Two hinged ramps let a 68 kg robot drive from the floor onto a pair of level tracks, and each carries up to 334 N from its wheels, which are about 30 mm wide and may run 55 mm off the ramp's middle. From the hinge pin, with the ramp down, the floor is 263 mm below and the track's surface 8.5 mm above; the hinge's leaf is 100 mm wide, its upper face 6 mm above the pin, with 4.1 mm holes 26 mm out at 36 mm either side and 34 mm out in the middle. Folded up, the ramp has turned by 108.5 degrees, and its foot stands between the track's kerbs, which are 189 mm apart. A strap that joins both ramps is riveted underneath, 493 mm along the road, at 76 mm either side. The slope may be 20 degrees at most, and folded up the ramp may rise 1,260 mm above the pin; two are made a year.

Road and kerbs can be one piece of sheet: 2.5 mm 5052, laser-cut and bent to a trough 178 mm wide and 30 high. It leaves 173 mm between the kerbs for the wheels.

The first 118 mm lie level with the track, over the hinge. Then the road falls at 17 degrees for 916 mm, and 916 x sin 17° = 268 mm brings it down to the floor.

The kerbs are cut away for 4 mm on each side of the kink, so that the web can be bent there. Holes beside the gap take riveted splices that bridge it. At the hinge the sheet narrows to a 110 mm tongue.

Two staggered columns of slots, 63.5 x 19 mm, give the tyres edges to grip and save about 0.3 kg. Staggering means that a cross-section meets only one slot, but the strips between a column's slots carry nothing along the ramp, so the section counts without either column: 1.13 cm³. With 334 N at the middle of a 1 m span, it carries 83 N m at 74 MPa. Wheels that run 55 mm off the middle put (88 + 55) / 176 = 81% of the load on one kerb, which then sees up to 2 x 0.81 x 74 = 120 MPa. 5052-H32 yields at 160 MPa or more, so it holds.

CAD program (CadQuery, mm):

```python
"""Ramp. The origin is the kink, on the sheet's underside, 118 mm out from the pin and 6 above it. The falling road (UPRIGHT, as it stands when folded) lies flat along y, driven side up; the level foot bends away under it."""

import math
import cadquery as cq

RIVET_HOLE = {4: 4.1, 5: 5.1}
SHEET = 2
ROAD = 2.5
HINGE_HOLES = [(-36, 26), (0, 34), (36, 26)]
SETBACK, TONGUE_W, CORNER_SETBACK = 12, 110, 26  # where a sheet starts, from the pin
RAMP_W, RAMP_SIDE = 178, 30
SLOT_L, SLOT_W, SLOT_PITCH, SLOT_COLUMN = 63.5, 19, 38.1, 39
FOOT = 118
KINK = 17
KINK_GAP = 4
UPRIGHT = 916
NEAR_FIRST_SLOT, NEAR_ROWS = 37, 23
SPLICE_L = 46
SPLICE_RIVET = (15, 24)
STRAP_AT = 375
NEAR_STRAP_RIVET = 76


def polar(radius, angle, centre=(0, 0)):
    return (centre[0] + radius * math.cos(math.radians(angle)), centre[1] + radius * math.sin(math.radians(angle)))


def slot_rows(first, rows):
    """Two staggered columns of slots; rows are given for each."""
    return [(s * SLOT_COLUMN, first + (k + column / 2) * SLOT_PITCH) for column, s in enumerate((-1, 1)) for k in range(rows[column])]


SPLICE_SEAT = SPLICE_L / 2 * math.tan(math.radians(KINK / 2))
SPLICE_HOLES = [(s * SPLICE_RIVET[0], SPLICE_RIVET[1] - SPLICE_SEAT - SHEET) for s in (-1, 1)]


def trough(width, height, start, end, t=SHEET):
    """A sheet with both sides bent up, running along y from start to end."""
    outside = (
        cq.Workplane("XY", origin=(0, start, 0))
        .box(width, end - start, height, centered=(True, False, False))
        .edges("|Y and <Z")
        .fillet(2 * t)
    )
    inside = (
        cq.Workplane("XY", origin=(0, start, t))
        .box(width - 2 * t, end - start, height, centered=(True, False, False))
        .edges("|Y and <Z")
        .fillet(t)
    )
    return outside.cut(inside)


def drill(d, spots):
    return cq.Workplane("XY").pushPoints(spots).circle(d / 2).extrude(ROAD)


FOOT_HOLES = [(x, y - FOOT) for x, y in HINGE_HOLES]

web = RAMP_W / 2 - 2 * ROAD - 1

# the falling road
road = (
    trough(RAMP_W, RAMP_SIDE, KINK_GAP, UPRIGHT, ROAD)
    .cut(
        cq.Workplane("XY")
        .pushPoints([(-x, y) for x, y in slot_rows(NEAR_FIRST_SLOT, (NEAR_ROWS, NEAR_ROWS - 1))])
        .slot2D(SLOT_L, SLOT_W)
        .extrude(ROAD)
    )
    .cut(drill(RIVET_HOLE[4], [(s * NEAR_STRAP_RIVET, STRAP_AT) for s in (-1, 1)]))
)

# the level foot, made flat and then turned down
foot = (
    trough(RAMP_W, RAMP_SIDE, CORNER_SETBACK - FOOT, -KINK_GAP, ROAD)
    .union(
        cq.Workplane("XY", origin=(0, SETBACK - FOOT, 0))
        .box(TONGUE_W, CORNER_SETBACK - SETBACK, ROAD, centered=(True, False, False))
    )
    .cut(drill(RIVET_HOLE[4], FOOT_HOLES))
    .rotate((0, 0, 0), (1, 0, 0), KINK)
)

# the bend between them
foot_end = polar(KINK_GAP, 180 + KINK)
bend_top = (-ROAD * math.tan(math.radians(KINK / 2)), ROAD)
bend = (
    cq.Workplane("YZ")
    .polyline([foot_end, (0, 0), (KINK_GAP, 0), (KINK_GAP, ROAD), bend_top, polar(ROAD, 90 + KINK, foot_end)])
    .close()
    .extrude(web, both=True)
    .edges(cq.selectors.NearestToPointSelector((0, 0, 0)))
    .fillet(ROAD)
    .edges(cq.selectors.NearestToPointSelector((0, *bend_top)))
    .fillet(2 * ROAD)
)

splice_holes = (
    cq.Workplane("YZ")
    .pushPoints(SPLICE_HOLES)
    .circle(RIVET_HOLE[5] / 2)
    .extrude(RAMP_W, both=True)
    .rotate((0, 0, 0), (1, 0, 0), KINK / 2)
)

result = road.union(bend).union(foot).cut(splice_holes)
```
